Four lamps make a toy drone easy to see, and each needs a clear window in the rim of the body. Quantity: 200,000 a year.

Measure outward from the front of two posts that stand behind the window, 10 mm apart. At its split, the rim's wall lies from about 1.1 to 2.1 mm in front of them. It leans inward above and below: 0.8 mm above the split, its inner face is only about 0.95 mm from the posts' front. Its opening is 17.1 x 3.4 mm with rounded corners. The wall is split lengthwise near the middle of the opening, and the two halves close over the window at assembly. The LED's board stands 2.5 mm behind the posts' front.

The window must not fall out or push in when a child presses on it. It should spread the light of a single LED, and end about level with the outside. Indoor and dry garden use.

The split wall can trap the lens, so it needs neither glue nor screws. An ear at each end, 1.2 mm long and 0.8 mm thick, lies behind the wall and stops it falling out. The posts stop it going in. At the ears' upper edges the leaning wall leaves only about 0.95 mm in front of the posts, so ears of 1 mm would be 0.05 mm too thick and keep the rim from closing freely. At 0.8 mm they have about 0.15 mm of play.

The body is 17 x 3.3 mm, which leaves 0.05 mm a side in the opening, and 1.9 mm thick, so its face ends about level with the rim. Five grooves along the face, 0.55 mm apart, break up the bright point of the LED.

Clear polystyrene is cheap and moulds with a glossy surface. It is brittle, but this piece is short, thick and backed by the posts. The injection mould has the grooves in one half and the ears in the other, with the gate at the end of an ear, hidden behind the wall.

The part in CadQuery (millimetres):

```python
"""Lamp lens. Its back lies at z = 0, and its ribbed face looks along z."""

import cadquery as cq

RIM_BOTTOM = (27.1, 6.9)
LENS_L = 17
LENS_H = 3.3
LENS_RIBS = 5
LENS_EAR, LENS_EAR_T, LENS_BACK = 1.2, 0.8, 25.3  # the rim's leaning wall leaves about 0.95 for the ears' thickness

face = RIM_BOTTOM[0] + 0.1 - LENS_BACK

ears = cq.Workplane("XY").rect(LENS_L + 2 * LENS_EAR, 1.8).extrude(LENS_EAR_T)
grooves = (
    cq.Workplane("YZ", origin=(0, 0, face))
    .rarray(LENS_H / (LENS_RIBS + 1), 1, LENS_RIBS, 1)
    .polygon(4, 2 * 0.2)
    .extrude(LENS_L, both=True)
)
lens = (
    cq.Workplane("XY")
    .rect(LENS_L, LENS_H)
    .extrude(face)
    .edges("|Z")
    .fillet(1.2)
    .union(ears)
    .cut(grooves)
)

result = lens
```
